We need 600 a year of a piece that joins the two upright rails of a gearbox crossmember at mid-span, where a bracket on the front rail's outer face carries the gearbox. In a bump the bracket puts 91 N·m into that rail through two flanges 47 mm either side of the centre line, and this piece has to pass the moment on to the rear rail. The rails are 4.76 mm thick, 49 mm deep and 63.5 mm apart; both have slots 11 x 5.3 mm at 25 mm either side, centred 38.6 mm below the top edge, and slots 5.8 mm wide and 11.5 mm high at 47 mm, 23 mm below it, but in the front rail the latter are taken by the bracket. The gearbox mount slides across level with the top edges, and salt water must not collect.

The moment arrives through two flanges, so I put two flanges right behind them: a channel 99 mm wide, laser cut from 4.76 mm S355MC and bent twice at 5 mm inside radius. Its back lies low between the rails and its flanges point up, ending below the mount's path.

The flanges are 36 mm high at the rear rail and 30 mm at the front. The lower front end keeps the weld's end at least 11 mm from the front rail's top edge, which is highly loaded. Even that section has about 2,190 mm³, so 91 N·m gives 42 MPa.

Two tabs on each side of the back locate it in both rails. Each flange has one more tab, at the rear only, since the front slots are taken. With the rails the channel forms a trough, so a 40 x 22 mm slot in the back drains it.

CAD program (OpenSCAD, mm):

```openscad
/*
Bridge, the way up it has on the car.

Z = 0 is the underside of its back, 41 mm below the rails' top edges. The near rail is the front one, at -Y.
Sizes ending in _Z are measured downward, from 50 mm above those edges.
*/

$fn = 96;

T = 4.76;  // 3/16 in
BEND_R = 5;  // inside radius of the bends
OUTER_R = BEND_R + T;
TENON_W = 10.5;
LEAD_IN = 1;
PLAY = 0.25;  // a side, round each tenon in its slot; covers cut and plate tolerance
FLANGE_TENON_Z = 73;  // at the rails' neutral axis: the bracket's in the near rail, the bridge's in the far one
RAIL_GAP = 63.5;  // 2 1/2 in, set by the bridge's shoulders
CHANNEL_W = 99;
BRIDGE_TOP_Z = 91;
BRIDGE_TENON_PITCH = 50;
BRIDGE_FAR_H = 36;  // the flanges' welds end well clear of the near rail's loaded edge
BRIDGE_NEAR_H = 30;
DRAIN_L = 40;
DRAIN_W = 22;

eps = 0.01;

// A tenon along X, with a lead-in at both ends.
module tenon(length) {
    hull() {
        square([length - 2 * LEAD_IN, TENON_W], center = true);
        square([length, TENON_W - 2 * LEAD_IN], center = true);
    }
}

// A rectangle standing on Y = 0, with its bottom corners rounded.
module round_bottom(width, height, r) {
    hull() {
        for (x = [-1, 1])
            translate([x * (width / 2 - r), r])
                circle(r);
        translate([-width / 2, r])
            square([width, height - r]);
    }
}

// The bent channel, open upward.
module channel(height, length) {
    rotate([90, 0, 0])
        linear_extrude(length, center = true)
            difference() {
                round_bottom(CHANNEL_W, height, OUTER_R);
                translate([0, T])
                    round_bottom(CHANNEL_W - 2 * T, height, BEND_R);
            }
}

// The flanges taper toward the near rail, and have a tenon at the far one
module side() {
    rotate([90, 0, 90])
        linear_extrude(2 * CHANNEL_W, center = true) {
            polygon([
                [-RAIL_GAP / 2, -eps],
                [RAIL_GAP / 2, -eps],
                [RAIL_GAP / 2, BRIDGE_FAR_H],
                [-RAIL_GAP / 2, BRIDGE_NEAR_H]
            ]);
            translate([RAIL_GAP / 2, BRIDGE_TOP_Z - FLANGE_TENON_Z])
                tenon(2 * (T - PLAY));
        }
}

// Tenons of the back
module back_tenons() {
    for (x = [-1, 1])
        translate([x * BRIDGE_TENON_PITCH / 2, 0, -eps])
            rotate(90)
                linear_extrude(T + 2 * eps)
                    tenon(RAIL_GAP + 2 * (T - PLAY));
}

// Drain: on the car, the bridge and the rails form a trough
module drain() {
    translate([0, 0, -eps])
        linear_extrude(T + 2 * eps)
            hull()
                for (x = [-1, 1])
                    translate([x * (DRAIN_L - DRAIN_W) / 2, 0])
                        circle(d = DRAIN_W);
}

module bridge() {
    difference() {
        // The channel's blank is trimmed to the outline of the flanges and the back
        intersection() {
            channel(BRIDGE_FAR_H + eps, 2 * RAIL_GAP);
            union() {
                side();
                back_tenons();
            }
        }
        drain();
    }
}

bridge();
```
